An RF transformer on a circuit board has a one-turn primary made of two brass tubes. At one end a conductor must join the tubes, feed them from the board and hold them up.

Measure from the board's surface and the transformer's midline. The tubes are 12 mm in diameter, at ±14 mm, with their axes 14.5 mm above the board. Ferrite sleeves, 25.9 mm across, surround them and stop 2.4 mm short of the tube ends. Wire turns run through both tubes, so their mouths must stay open.

The part takes 34 A of direct current from the board, half to each tube, and about 20 A of 13.56 MHz current from tube to tube. Tubes and sleeves weigh 0.25 kg together; allow for a 5 g shock with all of it on this end. One per unit, 600 a year.

Brass sheet solders readily to tubes and board alike, and an angle cut by laser and bent once needs no tool of its own.

The upright is 52 mm wide and 24 mm high, with two 12.2 mm holes. They leave a gap of 0.1 mm round each tube, which solder fills by itself. The sheet is 0.91 mm thick, so it fits in the 2.4 mm of bare tube beyond the sleeves and still lets the tube end show for a fillet. The tubes pass through, so their mouths stay open for the wire.

The foot is 8 mm deep and as wide as the upright. It gives the 34 A a broad soldered joint. In a shock, 0.25 × 9.81 × 5 = 12 N acts about 15 mm above the board. Across the 52 mm bend that makes some 25 MPa, which even soft brass bears.

The part in CadQuery (millimetres):

```python
"""Bridge plate."""

import cadquery as cq

TUBE_D = 12
TUBE_X = 14
TUBE_UP = 14.5
BRASS = 0.91
BRASS_R = 1
END_W = 24
END_H = 24
END_FOOT = 8

tubes = 2

width = END_W + 2 * TUBE_X * (tubes - 1)
plate = (
    cq.Workplane("YZ")
    .moveTo(END_FOOT - BRASS, 0)
    .lineTo(BRASS_R, 0)
    .tangentArcPoint((-BRASS, BRASS_R + BRASS), relative=False)
    .lineTo(-BRASS, END_H)
    .lineTo(0, END_H)
    .lineTo(0, BRASS_R + BRASS)
    .tangentArcPoint((BRASS_R, BRASS), relative=False)
    .lineTo(END_FOOT - BRASS, BRASS)
    .close()
    .extrude(width / 2, both=True)
)
holes = (
    cq.Workplane("XZ", origin=(0, 0, TUBE_UP))
    .rarray(2 * TUBE_X, 1, tubes, 1)
    .circle(TUBE_D / 2 + 0.1)
    .extrude(2, both=True)
)

result = plate.cut(holes)
```
